Two upright plastic walls form the frame of a small indoor robot, and four bars tie them together, 40 a year in all. In each wall a bar meets a round seat 6.1 mm in diameter and 0.6 mm deep; the floors of two facing seats are 105.2 mm apart, and the wall faces 104 mm. An M2.5 screw comes through each wall on the bar's axis and reaches 5.6 mm past the seat's floor. One technician does up both ends with hand tools, the nearest neighbour leaves 3.9 mm free round the axis, and the wheels' side forces put about 10 N along the frame.

A round bar would spin as soon as its second screw is tightened. Hexagon bar, 6.35 mm across flats, gives a spanner something to hold. Over its corners it is 7.3 mm, which just fits the free space. The 10 N is nothing to aluminium of this size, so handling decides the section.

The seats are round, so each end is turned to a 6 mm spigot, 1.5 mm long, with a 0.4 mm chamfer to find its seat. Of that, 0.6 mm goes into the wall. The hexagon stops 0.9 mm short of the wall's face, so its corners can't touch the plastic and only the faced ends set the distance.

Facing, spigot, drilling and the M2.5 thread are done in one clamping per end, which keeps the thread in line with the spigot. The thread is 7 mm deep for a screw that enters 5.6 mm.

The part in CadQuery (millimetres):

```python
"""Cross bar. Hexagon bar, for a spanner to hold, with a spigot at each end."""

import math

import cadquery as cq

M25 = 2.5
M25_PITCH = 0.45
HUB_CHAMFER = 0.4
INNER_X = 52
BAR = 6.35  # quarter-inch aluminium bar
POCKET_DEEP = 0.6
BAR_THREAD_L, BAR_SPIGOT_D, BAR_SPIGOT_L = 7, 6, 1.5
CROSS_BAR_L = 2 * (INNER_X + POCKET_DEEP)


def tapped_hole(d, pitch, deep):
    """A blind thread down from z = 0, with the drilled room beyond it."""
    core, end = (d - pitch) / 2, deep + 3 * pitch
    return (
        cq.Workplane("XZ")
        .polyline([(0, 0), (0, -end - 0.6 * core), (core, -end), (core, -deep), (d / 2, -deep), (d / 2, 0)])
        .close()
        .revolve(360, (0, 0, 0), (0, 1, 0))
    )


hexagon = (
    cq.Workplane("XY")
    .polygon(6, BAR / math.cos(math.pi / 6))
    .extrude(CROSS_BAR_L / 2 - BAR_SPIGOT_L, both=True)
)
hole = tapped_hole(M25, M25_PITCH, BAR_THREAD_L).translate((0, 0, CROSS_BAR_L / 2))

bar = (
    cq.Workplane("XY")
    .circle(BAR_SPIGOT_D / 2)
    .extrude(CROSS_BAR_L / 2, both=True)
    .faces("<Z or >Z")
    .edges()
    .chamfer(HUB_CHAMFER)
    .union(hexagon)
    .cut(hole)
    .cut(hole.mirror("XY"))
)

result = bar
```
